Coolant must not pass between a motor's rear rim and its lid. This seal lies between them.

- Rim: 113.4 mm square outside, corners 13.2 mm radius, wall 3.5 mm; four ribs, 7.5 mm wide, join it inside at the screws.
- Lid: flat over the rim. Solid stops, 6.4 mm across, at ±35, ±50.5 from the centre hold the two faces 1.3 mm apart.
- The lid's screws pass through the stops and carry their own seals.
- The faces are a painted casting and a turned rim, pressed only by four M4 screws.
- IP65, oil and coolant; the lid is opened for service.
- 2,000 pieces a year.

Four M4 screws can't press a solid rubber sheet evenly round a 113 mm square, so I choose closed-cell foam. It is nitrile rubber (NBR) sponge, because oil swells the common EPDM kind. At 2 mm thick it is squeezed to 1.3, or 35%, which takes up unevenness in the faces at low force.

The outline follows the rim, and the inside follows its 3.5 mm wall. At each screw the strip widens into a tab 12.6 mm across with a 6.4 mm hole for the stop. About 3 mm of foam stays between the hole and the outer edge, so the sealing line is unbroken there. The holes also locate the gasket while the lid is put on.

It is a flat shape with no detail in its thickness, so a steel-rule die cuts it in one stroke from sheet.

CAD program (build123d, mm):

```python
"""Cover gasket."""

from math import radians, tan
from build123d import *

FRAME, CORNER_R = 115, 14
FRONT_L, HOUSING_L, LENGTH = 54, 168, 310
REAR_AT = FRONT_L + HOUSING_L
COVER_T, GASKET_T, GASKET_GAP, STOP_D = 4, 2, 1.3, 6.4  # the stops leave the foam squeezed by 35%
REAR_L = LENGTH - COVER_T - GASKET_GAP - REAR_AT
OUTER_DRAFT = 0.55
RIM_W = 3.5
RIM = FRAME - 2 * REAR_L * tan(radians(OUTER_DRAFT))
RIM_R = CORNER_R - (FRAME - RIM) / 2
RIB = (35, 50.5)
GASKET_TAB_D = 12.6


def corners(x, y):
    return [(x, y), (-x, y), (-x, -y), (x, -y)]


def chamber_sketch(rib_d, plane=Plane.XY):
    """The opening inside the rim, less a rib of width rib_d at each screw; the gasket's tabs are drawn as wider ribs."""
    inside = RIM - 2 * RIM_W
    with BuildSketch(plane) as sketch:
        RectangleRounded(inside, inside, RIM_R - RIM_W)
        with Locations(*corners(RIB[0], RIB[1] + 5)):
            SlotCenterToCenter(10, rib_d, rotation=90, mode=Mode.SUBTRACT)
        fillet([v for v in sketch.vertices() if abs(abs(v.Y) - inside / 2) < 0.001 and abs(abs(v.X) - RIB[0]) < rib_d / 2 + 0.001], 2)
    return sketch.sketch


with BuildPart() as gasket:
    with BuildSketch():
        RectangleRounded(RIM, RIM, RIM_R)
        add(chamber_sketch(GASKET_TAB_D), mode=Mode.SUBTRACT)
        with Locations(*corners(*RIB)):
            Circle(STOP_D / 2, mode=Mode.SUBTRACT)
    extrude(amount=GASKET_T)

result = gasket.part
```
